Please design the sheet for a servo motor's rotor core. One hundred sheets make a core 50 mm long, so we need 2,000,000 a year.

From the shaft's axis outward: the shaft has a straight-knurled seat, 36.08 mm over the knurl, which must drive the core. Eight magnets sit around the core, evenly spaced. Each is 21 mm wide and, at the middle of its crown of 17 mm radius, 7 mm thick, with a flat base that lies 28.55 mm from the axis, on 0.05 mm of glue. The long edges of the base are bevelled by 0.3 mm. The sheet must locate the magnets sideways while the glue sets, and close the magnetic path between neighbours; expect about 1 T under each. A thin sleeve with a radius of 35.7 later slides over the magnets.

Peak torque is 13.8 N m and top speed 3,000 rpm. The stator's coils are wound on single teeth, so their field also ripples through this core.

Rippling fields would drive eddy currents through a solid hub, so the core is stacked from 0.5 mm electrical steel. At two million sheets a year, a progressive die punches the bore and blanks the outline.

The outline is an octagon with a flat 28.5 mm from the axis for each magnet. Between the flats, ribs rise to radius 32, about 1.7 mm up the magnets' sides. They leave 21.1 mm for a 21 mm magnet: enough to slide it in, and little enough to space it. The ribs end far below the sleeve. Corners are rounded by 0.3 mm.

The bore is 36 mm, so the knurl bites by 0.08 mm. Between bore and flat, 10.5 mm of steel is left. Even if half of each magnet's flux passed through this narrowest place, it would make 1 T x 10.5 / 10.5 = 1 T, well below saturation, so no wider path is needed.

The part in FreeCAD (millimetres):

```python
"""Rotor lamination."""

import math
import FreeCAD as App
import Part
from FreeCAD import Vector

CORE_SEAT_D = 36
SHEET_T = 0.5
SLOT_CORNER = 0.3
POLES = 8
MAGNET_W = 21
MAGNET_SEAT_R = 28.5
MAGNET_PLAY = 0.1
POLE_RIB_R = 32


def rotor_corners():
    """A flat for each magnet, and a locating rib between each two."""
    half = (MAGNET_W + MAGNET_PLAY) / 2
    rib = math.sqrt(POLE_RIB_R**2 - half**2)
    pole = [Vector(rib, -half), Vector(MAGNET_SEAT_R, -half), Vector(MAGNET_SEAT_R, half), Vector(rib, half)]
    turns = [App.Rotation(Vector(0, 0, 1), k * 360 / POLES) for k in range(POLES)]
    return [turn.multVec(corner) for turn in turns for corner in pole]


corners = rotor_corners()
sheet = Part.Face(Part.makePolygon(corners + corners[:1])).extrude(Vector(0, 0, SHEET_T))
upright = [e for e in sheet.Edges if abs(e.CenterOfMass.z - SHEET_T / 2) < 0.01]
sheet = sheet.makeFillet(SLOT_CORNER, upright)
sheet = sheet.cut(Part.makeCylinder(CORE_SEAT_D / 2, SHEET_T + 2, Vector(0, 0, -1)))

result = sheet
Part.show(result)
```
